Inside the bellows of a motorized vacuum capacitor, in air, this part links the drive nut to the moving electrode. Heights are from the plate face it stands on, with the electrodes fully meshed.

- Electrode plate: copper, with a socket 24 mm across and 3 mm deep. The joint is made in a vacuum furnace, and a later run reaches 780 °C.
- Guide: phosphor bronze, 24 mm bore, from 20.7 to 54.7 mm. It is fixed, and can be honed to suit. Play 0.02 mm.
- Drive nut: flange seated at 54.7 mm, with a spigot 11.96 mm across and 12 mm long below it. Two M3 screws on an 18 mm circle reach 6 mm below the seat.
- Lead screw: 8 mm across, reaching up to 30 mm below the nut's seat. It needs a store of grease.
- Motion: 16.5 mm upward, one million sweeps.
- Load: 390 N downward. With the nut off, a temporary bolt from above must hold it.
- Quantity: 300 a year.

The part must slide truly after two furnace runs, so it is a plain round rod. It is turned from 304L, stress-relieved and ground to 23.98 mm, and the guide is honed to it. Stainless steel stays firm where copper would leave the furnace soft, and it is unlike the bronze it slides in.

The length is 3 mm of socket, 16.5 mm of stroke and 34 mm of guide, plus 1.2 mm so that the socket's rim never touches the guide. That makes 54.7 mm, and the rod fills the guide at both ends of travel.

A 12 mm bore takes the nut's spigot and the screw. It is 44.7 mm deep, which leaves 14.7 mm below the screw's tip for grease. The 10 mm foot is threaded M6 for the temporary bolt, which goes in down the bore.

The load is small: 390 N / 324 mm² = 1.2 MPa. The 6 mm wall is there for the two M3 threads, which have 1.5 mm of steel on either side.

CAD program (OpenSCAD, mm):

```openscad
// Pull rod.

$fn = 96;

EDGE = 0.5;
M3 = 3;
M3_CORE = 2.5;
M6 = 6;
M3_DRILL = 11;
M3_TAP = 9;
ENVELOPE_H = 42;
CUP_H = 15.5;
CUP_T = 1.5;
FACED = 0.2;
RING_H = 12;
WELL = 12;
NECK_H = 20;
STRIP_H = 19.3;
TIP_GAP = 1.5;
FIXED_T = 3.5;
MOVING_T = 3.5;
STRIP_SUNK = 1.3;
// each guide is honed to its rod
ROD_D = 24;
ROD_BORE = 12;
ROD_FOOT = 10;
ROD_PLAY = 0.02;
NUT_SUNK = 10.5;
NUT_PCD = 18;
Z_ENVELOPE = RING_H + CUP_H;
Z_NECK = Z_ENVELOPE + ENVELOPE_H + CUP_H;
Z_STANDOFF = Z_NECK + NECK_H + RING_H;
Z_FIXED = RING_H + CUP_T - FACED + FIXED_T;
Z_MOVING = Z_FIXED + STRIP_H - STRIP_SUNK + TIP_GAP;
Z_BELLOWS = Z_MOVING + MOVING_T;
Z_WELL = Z_STANDOFF - WELL;
Z_NUT = Z_WELL - NUT_SUNK;
ROD_L = Z_NUT - Z_BELLOWS;
eps = 0.01;

// A cylinder from height z0 to z1, which cuts the screw holes.
module disc(d, z0, z1) {
    translate([0, 0, z0])
        cylinder(d = d, h = z1 - z0);
}

module circle_of(pcd, count, start = 0) {
    for (i = [0 : count - 1])
        rotate([0, 0, start + i * 360 / count])
            translate([pcd / 2, 0, 0])
                children();
}

// The rod with its bore and chamfered rims.
module rod() {
    r = (ROD_D - ROD_PLAY) / 2;
    bore = ROD_BORE / 2;
    bolt = M6 / 2;  // a draw bolt here holds the electrode up against the air whenever the nut is off
    rotate_extrude()
        polygon([
            [bolt, 0],
            [r - EDGE, 0],
            [r, EDGE],
            [r, ROD_L - EDGE],
            [r - EDGE, ROD_L],
            [bore + EDGE, ROD_L],
            [bore, ROD_L - EDGE],
            [bore, ROD_FOOT],
            [bolt, ROD_FOOT]
        ]);
}

difference() {
    rod();
    circle_of(NUT_PCD, 2) {
        disc(M3_CORE, ROD_L - M3_DRILL, ROD_L + eps);
        disc(M3, ROD_L - M3_TAP, ROD_L + 2 * eps);
    }
}
```
